The controls of a hospital cart must be easy to reach, yet safe from knocks when it backs against a wall. They go into a recess in the cabinet's rear wall.

- Wall: 1.5 mm stainless steel, curved about a vertical axis, outer radius 342 mm.
- Opening in it: 220 mm wide, 90 mm high.
- Operator panel: cut-out 108 × 60 mm, four M4 screws on 124 × 60 mm, flange 136 × 74 mm, tallest control 9 mm.
- Emergency stop: 22.3 mm hole, 60 mm disc, head 39 mm high.
- The stop's head must stand at least 10 mm out of the wall. Everything else must stay inside it.
- Spills must not enter round the recess; it is wiped daily.
- One per cart, 200 a year.

The stop's head sets the depth. With the recess floor 34 mm below the wall at the middle, the head stands 12.7 mm out at its own place, 72 mm to one side. The panel's controls, at most 9 mm high, stay well inside.

The stop itself is not yet safe from knocks. Its head reaches 5 mm further back than the middle of the cabinet's wall, so a cart that backs squarely against a building's wall lands on it. A deeper recess can't cure this: with only 10 mm standing out at its own place, the head would still reach 2 mm further back than the middle of the wall. Nor can a place further to the side: a cart that backs at an angle would still land on the head, since nothing else may stand out of the round wall.

Two rubber buffers 20 mm high would keep knocks off the stop. They belong on the cabinet's wall in line with it, one above the recess and one below, and reach 7 mm further back than the head. But the brief lets nothing but the head stand out of the wall. The lead engineer must therefore choose before the cart is made: ask the buyer to agree to the buffers, which the rear wall's designer then adds, or to a stop that takes knocks.

The box is 1.5 mm stainless 304, the same metal as the wall, so it can be welded in all round and passivated. It is laser-cut and folded. Each flange runs up to where its neighbour's bend starts. Folding still leaves a slot 2.1 mm wide at each of the four corners, which would let spills into the cabinet. These are welded shut, with filler over a copper bar, and ground smooth before the box goes in. Outside it measures 228 × 98 mm and overlaps the opening by 4 mm on each side, which hides the joint behind the wall.

The upper and lower flanges have edges cut to a 340.4 mm radius, 0.1 mm inside the wall. The end flanges are only 14 mm high, because the wall curves toward them.

The panel's cut-out lies 36 mm to the other side, which leaves 10 mm between its flange and the stop's disc. Four holes take press-in M4 nuts, so the panel is fitted from outside.

CAD program (build123d, mm):

```python
"""Console. The recess in the cabinet's rear face that holds the operator panel and the stop button.

Z points out of the cabinet and Y up. z = 0 is the back of the recess floor, CONSOLE_Y from the axis of the wall's curve.
"""

import math
from build123d import *

CAB_R = 342
CAB_T = 1.5
CAB_FIT = 0.1
CONSOLE = (228, 98)
CONSOLE_Y = 306.5
OPERATOR_X, OPERATOR_CUT, OPERATOR_SCREWS, STOP_X, STOP_HOLE = 36, (108, 60), (124, 60), -72, 22.3
BEND_R = {1.5: 1.5, 2: 2, 3: 4, 4: 5, 5: 8, 6: 6}  # inside radius by sheet thickness
CLINCH = {3: (4.2, 6.3, 1.5), 4: (5.4, 7.9, 2), 5: (6.4, 8.7, 2), 6: (8.7, 11, 4)}  # hole, body, height
ADD, CUT, KEEP = Mode.ADD, Mode.SUBTRACT, Mode.INTERSECT
SECTION = Plane(origin=(0, 0, 0), x_dir=(1, 0, 0), z_dir=(0, -1, 0))  # u = x, v = z, depth = -y


def grid(across, along, centre=(0, 0)):
    return [(centre[0] + i * across / 2, centre[1] + j * along / 2) for i in (-1, 1) for j in (-1, 1)]


def on_arc(radius, x):
    return math.sqrt(radius**2 - x**2)


def setback(t):
    """From a flange's outer face to the start of its bend."""
    return BEND_R[t] + t


def patch(x0, x1, y0, y1, r=0, mode=ADD):
    """A rectangle in the open sketch."""
    with Locations(((x0 + x1) / 2, (y0 + y1) / 2)):
        if r:
            RectangleRounded(abs(x1 - x0), abs(y1 - y0), r, mode=mode)
        else:
            Rectangle(abs(x1 - x0), abs(y1 - y0), mode=mode)


def block(x0, x1, y0, y1, z0, z1, r=0, mode=ADD, plane=Plane.XY):
    with BuildSketch(plane.offset(z0)) as outline:
        patch(x0, x1, y0, y1, r)
    extrude(outline.sketch, z1 - z0, dir=plane.z_dir, mode=mode)


def pad(width, length, z0, z1, r=0, mode=ADD, at=(0, 0), plane=Plane.XY):
    block(at[0] - width / 2, at[0] + width / 2, at[1] - length / 2, at[1] + length / 2, z0, z1, r, mode, plane)


def posts(points, d, z0, z1, plane=Plane.XY, mode=ADD):
    with BuildSketch(plane.offset(z0)) as circles:
        with Locations(*points):
            Circle(d / 2)
    extrude(circles.sketch, z1 - z0, dir=plane.z_dir, mode=mode)


def holes(points, d, z0=-1, z1=6, plane=Plane.XY):
    posts(points, d, z0, z1, plane, CUT)


def bent_section(points, t, plane):
    """The section of a sheet whose middle runs through the points, with its bend radius at each corner."""
    points = [Vector(p) for p in points]
    ways = [(b - a).normalized() for a, b in zip(points, points[1:])]
    lefts = [Vector(-w.Y, w.X) for w in ways]
    middle, edges = BEND_R[t] + t / 2, []
    for skin in (-t / 2, t / 2):
        last = points[0] + lefts[0] * skin
        for corner, a, b, na, nb in zip(points[1:], ways, ways[1:], lefts, lefts[1:]):
            turn = math.atan2(a.cross(b).Z, a.dot(b))
            radius = math.copysign(middle, turn)
            centre = corner - a * radius * math.tan(turn / 2) + na * radius
            arc = [centre + n * (skin - radius) for n in (na, (na + nb).normalized(), nb)]
            edges += [Edge.make_line(last, arc[0]), Edge.make_three_point_arc(*arc)]
            last = arc[2]
        edges.append(Edge.make_line(last, points[-1] + lefts[-1] * skin))
    edges += [Edge.make_line(points[k] - lefts[k] * t / 2, points[k] + lefts[k] * t / 2) for k in (0, -1)]
    return plane * Face(Wire(edges))


def flange(a, b, t, leg):
    """A flange bent up along a to b, leg high outside. The sheet lies to the left and ends where the bend starts."""
    a, b = Vector(a), Vector(b)
    along, out = (b - a).normalized(), BEND_R[t] + t / 2
    plane = Plane(origin=b, x_dir=(along.Y, -along.X, 0), z_dir=-along)
    extrude(bent_section([(-1, t / 2), (out, t / 2), (out, leg)], t, plane), (b - a).length, dir=-along)


def welded_corner(at, way, t, leg):
    """The weld between two flanges, ground to their bend radius: a flange's section turned a quarter about the sheet's corner, from way."""
    r, out = BEND_R[t], setback(t)
    with BuildSketch(Plane(origin=(*at, 0), x_dir=(*way, 0), z_dir=(way[1], -way[0], 0))) as section:
        with BuildLine():
            TangentArc((0, 0), (out, out), tangent=(1, 0))
            Polyline((out, out), (out, leg), (r, leg), (r, out))
            TangentArc((0, t), (r, out), tangent=(1, 0))
            Line((0, t), (0, 0))
        make_face()
    revolve(section.sketch.faces(), Axis((*at, 0), (0, 0, 1)), 90)


x, y = (size / 2 - setback(CAB_T) for size in CONSOLE)
inner = CAB_R - CAB_T - CAB_FIT
with BuildPart() as console:
    block(-x, x, -y, y, 0, CAB_T)
    for s in (1, -1):
        flange((s * x, s * y), (-s * x, s * y), CAB_T, CAB_R - CONSOLE_Y)
        welded_corner((s * x, s * y), (s, 0), CAB_T, CAB_R - CONSOLE_Y)  # keeps spills out of the cabinet
        welded_corner((-s * x, s * y), (0, s), CAB_T, CAB_R - CONSOLE_Y)
    posts([(0, -CONSOLE_Y)], 2 * inner, -CONSOLE[1], CONSOLE[1], SECTION, KEEP)
    for s in (1, -1):
        flange((s * x, -s * y), (s * x, s * y), CAB_T, on_arc(inner, CONSOLE[0] / 2) - CONSOLE_Y)
    pad(*OPERATOR_CUT, -1, 5, 2, CUT, (OPERATOR_X, 0))
    holes(grid(*OPERATOR_SCREWS, (OPERATOR_X, 0)), CLINCH[4][0])
    holes([(STOP_X, 0)], STOP_HOLE)  # IEC 60947-5-1, 22 mm

result = console.part
```
